Design the spring contact that links one blade of an RJ45 plug to a circuit board. Each coupler has eight, so 4,000,000 a year.

Sizes in mm from the centre of its 0.7 hole, at the underside of the 0.8 board. The plug comes from the front, below the board. Its blade's round corner ends up about 0.4 ahead, and the blade's top 3.1 below. The free end is guided by a slot 0.56 wide and 0.9 deep. The slot's floor is 6.8 ahead at 2.3 below, and leans back 13 degrees as it rises. The board ends 3.85 ahead; the free end may rise past it. Neighbours stand at 1.02 pitch. An opposing set begins 8.5 behind.

It must press with 0.98 N or more, last 750 matings, carry 1.5 A and stand 1,000 V to its neighbours, in dry rooms.

Only about 8.9 mm lies between the blade and the opposing set. A straight arm of 0.45 mm strip, lifted 1.2 mm over that length, would reach 1.5 x 110,000 x 0.45 x 1.2 / 8.9² = 1,120 MPa, and spring-temper phosphor bronze yields at 690.

So the strip forms a C: down from the hole, back under the board, round a half turn and forward at 8 degrees. All of it flexes, for an estimated 1.4 N. On a lever of 8 mm that gives 500 MPa at the half turn, where the strip widens from 0.46 to 0.66 mm. This still leaves 0.36 mm of air to a neighbour.

A progressive die suits the volume. All four bends share an inside radius of 1.375 mm, three thicknesses. Gold over nickel serves the matings.

The tip steepens to 40 degrees to rise ahead of the board's end, and narrows to 0.2 mm to find its slot. The tail stands 0.5 mm above the board for solder.

The part in CadQuery (millimetres):

```python
"""Long contact.

y runs back from the coupler's front face and z up from the coupler's axis;
the centre of the hole, at the board's underside, is at y = 8.2, z = 5.0.
"""

import math

import cadquery as cq

LENGTH = 32.7
HEIGHT = 16.2
MIDDLE = LENGTH / 2
BOARD_UNDER = 5.0
LONG_ROW = 8.2
CONTACT_W, CONTACT_T, BEND_R = 0.46, 0.45, 1.6  # radius on the centre line, over 3 thicknesses inside
BACK, BACK_W, WIDE_FROM, WIDE_TO = 15.8, 0.66, 13.2, 13.8  # depth of the C's back, which is wider behind the plug, where it bends most
SLOPE, LEAD_IN = 8, 32  # the arm's angle when free, and how much steeper its tip is, which rises in front of the board's end
TAIL, LEG, ARM, TIP = 1.3, 0.2, 9.4, 2.6  # the straights
POINT_W, POINT_L = 0.2, 0.3  # the tip finds its slot


def contact_moves(row):
    """From a contact's tail to its tip: each bend, and the straight after it."""
    return [(90, BACK - row - 2 * BEND_R), (-90 - SLOPE, LEG), (-90, ARM), (-LEAD_IN, TIP)]


def contact_line(row):
    """A contact's centre line: down from the board, back along it, round the C, and forward through the plug's way."""
    path = cq.Workplane("YZ").moveTo(row, BOARD_UNDER + TAIL).lineTo(row, BOARD_UNDER)
    heading = -90
    for angle, straight in contact_moves(row):
        a, b = math.radians(heading), math.radians(heading + angle)
        r = math.copysign(BEND_R, angle)
        bend = (r * (math.sin(b) - math.sin(a)), r * (math.cos(a) - math.cos(b)))
        heading += angle
        path = path.tangentArcPoint(bend, relative=True).polarLine(straight, heading)
    return path.wire()


row = LONG_ROW

path = contact_line(row)
part = (
    cq.Workplane("XY", origin=(0, row, BOARD_UNDER + TAIL))
    .rect(BACK_W, CONTACT_T)
    .sweep(path)
)

tip = part.vertices("<Y").val().Center().y
side = [(POINT_W / 2, tip), (CONTACT_W / 2, tip + POINT_L), (CONTACT_W / 2, WIDE_FROM),
        (BACK_W / 2, WIDE_TO), (BACK_W / 2, MIDDLE)]
outline = (
    cq.Workplane("XY")
    .polyline(side + [(-x, y) for x, y in reversed(side)])
    .close()
    .extrude(HEIGHT, both=True)
)

result = part.intersect(outline)
```
